- Front end of a 2.5 kW servo motor: centres it on a gear housing, holds the front bearing and keeps the gear oil out.
- Gear housing: 95 mm H7 pilot bore, four M8 threads on a 145 mm circle at 45°, on a pad 126 mm square. Oil behind it.
- Motor frame: 100 mm bore, clamped by four M5 through bolts on a 114 mm circle at 45°, which end in this part.
- Shaft: 25 mm, in a 25 x 52 x 15 ball bearing and a 25 x 40 x 7 lip seal; the seal sits between bearing and oil.
- Bearing load: 1.7 kN radial at peak.
- Two per robot, 2,000 a year.

Bearing seat, seal seat and both pilots have to share one axis, so I mill the part from 6061 plate in two set-ups, with bearing and seal bored from the same side.

The plate is 120 mm square and 20 mm thick, with a 3 mm spigot on each face. That makes 26 mm on the axis: 15 for the bearing, 7.5 for the seal and 3.5 for the lip in front of it. Bearing load on the seat is only 1,700/(52 × 15) = 2.2 MPa.

An O-ring groove 2 mm deep runs round the pilot in the mounting face. The M5 threads go right through the plate but lie 2 mm outside the groove, so they open no way for the oil. The M8 holes keep 3.6 mm to the cut corners.

The model, in build123d:

```python
"""Large motor flange."""

import math
from collections import namedtuple
from types import SimpleNamespace as Sizes
from build123d import *

STOCK = 3
K7 = 0.01
PLAY = 0.04
WIDE_PLAY = 0.08
THREAD = {3: (0.5, 3.4, 6.5, 5.5, 2.5), 4: (0.7, 4.5, 8, 7, 3), 5: (0.8, 5.5, 10, 8.5, 4), 6: (1, 6.6, 11, 10, 5), 8: (1.25, 9, 15, 13, 6),
          10: (1.5, 11, 18, 16, 8), 12: (1.75, 13.5, 20, 18, 10), 16: (2, 17.5, 34, 24, 14), 20: (2.5, 22, 40, 30, 17)}
BEARING = {"6800": (10, 19, 5), "6900": (10, 22, 6), "6000": (10, 26, 8), "6001": (12, 28, 8), "6902": (15, 28, 7), "6203": (17, 40, 12), "6004": (20, 42, 12),
           "6205": (25, 52, 15), "6905": (25, 42, 9), "7006": (30, 55, 13), "6907": (35, 55, 10), "6809": (45, 58, 7), "6810": (50, 65, 7), "71914": (70, 100, 16),
           "6816": (80, 100, 10), "NKIB5903": (17, 30, 18), "HK1212": (12, 18, 12), "HK1312": (13, 19, 12), "HK2010": (20, 26, 10)}  # HK: drawn needle cups, ISO 3245
M23_SOCKET = Sizes(thread=20, d=26, reach=44)
LARGE = Sizes(name="Large", square=108, corner=16, plate=120, pcd=145, screw=8, pilot=95, flange=20, frame=145, shield=14, length=215, tie_pcd=114, tie_angle=45, tie=5,
              stator=100, rotor=63, coil=10, air=(3, 6), core=31, front="6205", rear="6203", seal=(25, 40, 7), o_ring=(98, 2.5), cap_bore=91, brake=(78, 28), brake_pcd=66, brake_screw=4,
              resolver=(52, 18), brake_seat=16, brake_key=5, resolver_seat=12, lead=5.5, watts=2500, torque=8, brake_torque=14, grams=(3650, 1640, 1000, 130),
              end=(22, 64, 18, 6), power=M23_SOCKET, sockets=(-11, 14), pin=(4, 40))
MOTOR_SPIGOT = 3
CUT = Mode.SUBTRACT


def sin(angle):
    return math.sin(math.radians(angle))


def cos(angle):
    return math.cos(math.radians(angle))


def tan(angle):
    return math.tan(math.radians(angle))


def polar(r, angle, about=(0, 0)):
    return about[0] + r * cos(angle), about[1] + r * sin(angle)


def circle_of(pcd, count, first=0, about=(0, 0)):
    return [polar(pcd / 2, first + 360 * k / count, about) for k in range(count)]


def facing(way, x=0, y=0, z=0):
    """The plane through x, y, z that looks along way. Its own x is the part's x, or the part's y if it looks along x."""
    normal = [(way[1] == axis) * (1 if way[0] == "+" else -1) for axis in "XYZ"]
    return Plane((x, y, z), x_dir=(0, 1, 0) if way[1] == "X" else (1, 0, 0), z_dir=normal)


def rounded(points):
    """A closed polygon of (u, v) or (u, v, radius) as corners (start, middle of the arc or None, end)."""
    out = []
    for k, point in enumerate(points):
        here = Vector(point[:2])
        if len(point) == 2 or not point[2]:
            out.append((here, None, here))
            continue
        back, on = ((Vector(other[:2]) - here).normalized() for other in (points[k - 1], points[(k + 1) % len(points)]))
        half = back.get_angle(on) / 2
        reach = point[2] / tan(half)
        out.append((here + back * reach, here + (back + on).normalized() * (point[2] / sin(half) - point[2]), here + on * reach))
    return out


def outline(points, plane=Plane.XY):
    """The face inside a polygon with rounded corners; it looks the way its plane does."""
    turns, edges = rounded(points), []
    for (start, middle, end), (following, _, _) in zip(turns, turns[1:] + turns[:1]):
        if middle is not None:
            edges.append(Edge.make_three_point_arc(start, middle, end))
        if (following - end).length > 1e-6:
            edges.append(Edge.make_line(end, following))
    face = Face(Wire(edges))
    return plane * (face if face.normal_at().Z > 0 else -face)


def spun(points, plane=Plane.XY):
    """The solid that a profile of (radius, height) sweeps about the plane's z."""
    return plane * Solid.revolve(outline(points, Plane.XZ), 360, Axis.Z)


def rod(d, low, high, plane=Plane.XY, at=(0, 0), draft=0):
    """A cylinder between two heights over a plane; with draft it narrows from low to high."""
    if draft:
        return plane * Pos(*at) * spun([(0, low), (d / 2, low), (d / 2 - abs(high - low) * tan(draft), high), (0, high)])
    return plane * Pos(*at, min(low, high)) * Solid.make_cylinder(d / 2, abs(high - low))


def prism(points, low, high, plane=Plane.XY, draft=0):
    """An outline raised from low to high over a plane; with draft it narrows on its way."""
    face = outline(points, plane.offset(low))
    if not draft:
        return Solid.extrude(face, plane.z_dir * (high - low))
    far = outline(inset(points, abs(high - low) * tan(draft)), plane.offset(high))
    return Solid.make_loft([face.outer_wire(), far.outer_wire()], ruled=True)


def sides(points):
    """Each side of a polygon as a point on it and its outward direction."""
    ends = [(Vector(a[:2]), Vector(b[:2])) for a, b in zip(points, [*points[1:], points[0]])]
    turn = math.copysign(1, sum(a.cross(b).Z for a, b in ends))
    return [(a, Vector((b - a).Y, -(b - a).X).normalized() * turn) for a, b in ends]


def inset(points, by):
    """The polygon with every side moved inward; its corner radii follow."""
    ways, out = [way for _, way in sides(points)], []
    turn = math.copysign(1, sum(ways[k - 1].cross(way).Z for k, way in enumerate(ways)))
    for k, point in enumerate(points):
        a, b = ways[k - 1], ways[k]
        moved = Vector(point[:2]) - (a + b) * (by / (1 + a.dot(b)))
        radius = max(point[2] - by * math.copysign(1, a.cross(b).Z * turn), 0.5) if len(point) > 2 and point[2] else 0
        out.append((moved.X, moved.Y, radius))
    return out


Cut = namedtuple("Cut", "kind note plane points d depth over pitch", defaults=[0, 0])


def faced(note, plane, shape, over=STOCK + 1):
    """An open face: shape is a diameter, (outside, inside) of a ring, or an outline."""
    return Cut("face", note, plane, [(0, 0)], shape, 0, over)


def sunk(note, plane, points, d, depth, over=0):
    return Cut("sink", note, plane, points, d, depth, over)


def seat(note, plane, points, d, depth, over=0):
    """A fine bore with a lead-in: H7, or K7 or R7 where that is taken off its size."""
    return Cut("seat", note, plane, points, d, depth, over)


def drilled(note, plane, points, d, depth, over=0):
    """A hole through a wall of that depth."""
    return Cut("drill", note, plane, points, d, depth, over)


def tapped(note, plane, points, m, depth, through=False, pitch=0, over=0):
    return Cut("tap through" if through else "tap", note, plane, points, m, depth, over, pitch or THREAD[m][0])


def core_hole(cut):
    """Diameter and full depth of the hole that is drilled before tapping or reaming."""
    if cut.kind == "ream":
        return round(cut.d - 0.2, 1), cut.depth + 1.5
    return round((cut.d - cut.pitch) * 20) / 20, cut.depth + 2 * cut.pitch


def lead_in(cut):
    return 0.5 if cut.d > 30 else 0.3


def cutter(cut):
    """What the feature takes away at one of its points."""
    r, top, depth = cut.d / 2 if isinstance(cut.d, (int, float)) else None, cut.over + 0.01, cut.depth
    if cut.kind in ("face", "pocket", "notch", "slot") and r is None:
        return spun([(cut.d[1] / 2, 0), (cut.d[0] / 2, 0), (cut.d[0] / 2, top), (cut.d[1] / 2, top)]) if isinstance(cut.d, tuple) else prism(cut.d, -depth, top)
    if cut.kind == "seat":
        c = lead_in(cut)
        return spun([(0, -depth), (r, -depth), (r, -c), (r + c, 0), (r + c, top), (0, top)])
    if cut.kind in ("tap", "ream"):
        core, deep = core_hole(cut)
        return spun([(0, -deep - core / 2 * tan(20)), (core / 2, -deep), (core / 2, -depth), (r, -depth), (r, top), (0, top)])
    return rod(cut.d, -depth - (0.5 if cut.kind in ("drill", "tap through") else 0), top)


def machine(cuts):
    """Takes the features out of the part that is being built."""
    add([cut.plane * Pos(*point) * tool for cut in cuts for tool in [cutter(cut)] for point in cut.points], mode=CUT)


Turned = namedtuple("Turned", "outer inner", defaults=[()])


def stepped(start, *steps, inside=False, c=0.5):
    """A contour from start through steps (diameter, end), with its outer edges chamfered."""
    way, out = -1 if inside else 1, []
    for k, (d, end) in enumerate(steps):
        r, begin = d / 2, steps[k - 1][1] if k else start
        before, after = (way * (d - steps[j][0]) / 2 if 0 <= j < len(steps) else 9 for j in (k - 1, k + 1))
        first, last = (min(c, (end - begin) / 3) if rise > 2 * c - 0.1 and end - begin > 0.5 else 0 for rise in (before, after))
        out += [(r - way * first, begin), (r, begin + first)] if first else [(r, begin)]
        out += [(r, end - last), (r - way * last, end)] if last else [(r, end)]
    return out


def bored(start, *steps, c=0.5):
    return stepped(start, *steps, inside=True, c=c)


def revolved(shape):
    low, high, inner = shape.outer[0][1], shape.outer[-1][1], list(shape.inner)
    inner = ([] if inner and inner[0][0] else [(0, low)]) + inner + ([] if inner and inner[-1][0] else [(0, high)])
    points = [*shape.outer, *inner[::-1]]
    return spun([p for p, q in zip(points, points[1:] + points[:1]) if p[:2] != q[:2]])


def bush(d, bore, low, high, c=0.5):
    return Turned(stepped(low, (d, high), c=c), bored(low, (bore, high), c=c) if bore else ())


def motor_screws(motor, about=(0, 0)):
    return circle_of(motor.pcd, 4, 45, about)


def ring_groove(face, ring):
    """The groove of an O-ring (bore, cord), which squeezes it by a fifth."""
    bore, cord = ring
    return faced("groove of the O-ring", face.offset(-0.8 * cord), (bore + 2.6 * cord, bore - 0.2 * cord), 0.8 * cord)


def octagon(square, corner, r=0):
    a, b = square / 2, square / 2 - corner
    return [(x, y, r) for x, y in ((a, -b), (a, b), (b, a), (-b, a), (-a, b), (-a, -b), (-b, -a), (b, -a))]


def flange_outline(motor):
    return octagon(motor.plate, motor.plate // 20)


def tie_angles(motor):
    return motor.tie_angle, 180 - motor.tie_angle, 180 + motor.tie_angle, 360 - motor.tie_angle


def ties(motor):
    return [polar(motor.tie_pcd / 2, angle) for angle in tie_angles(motor)]


def motor_flange_cuts(motor):
    back, front = facing("+Z", z=motor.flange + MOTOR_SPIGOT), facing("-Z")
    (_, d, w), (shaft, seal, seal_w) = BEARING[motor.front], motor.seal
    through = motor.flange + 2 * MOTOR_SPIGOT
    return [sunk("way of the shaft", back, [(0, 0)], shaft + 2, through + 0.5), seat("bearing", back, [(0, 0)], d - K7, w),
            seat("seal", back.offset(-w), [(0, 0)], seal, seal_w + 0.5),
            drilled("mounting screws", back.offset(-MOTOR_SPIGOT), motor_screws(motor), THREAD[motor.screw][1], motor.flange),
            tapped("tie screws", back.offset(-MOTOR_SPIGOT), ties(motor), motor.tie, motor.flange, through=True),
            ring_groove(front, motor.o_ring)]


motor = LARGE

with BuildPart() as flange:
    extrude(outline(flange_outline(motor)), motor.flange)
    add(revolved(bush(motor.pilot - PLAY, 0, -MOTOR_SPIGOT, 1)))
    add(revolved(bush(motor.stator - WIDE_PLAY, 0, 1, motor.flange + MOTOR_SPIGOT)))
    machine(motor_flange_cuts(motor))

result = flange.part
```
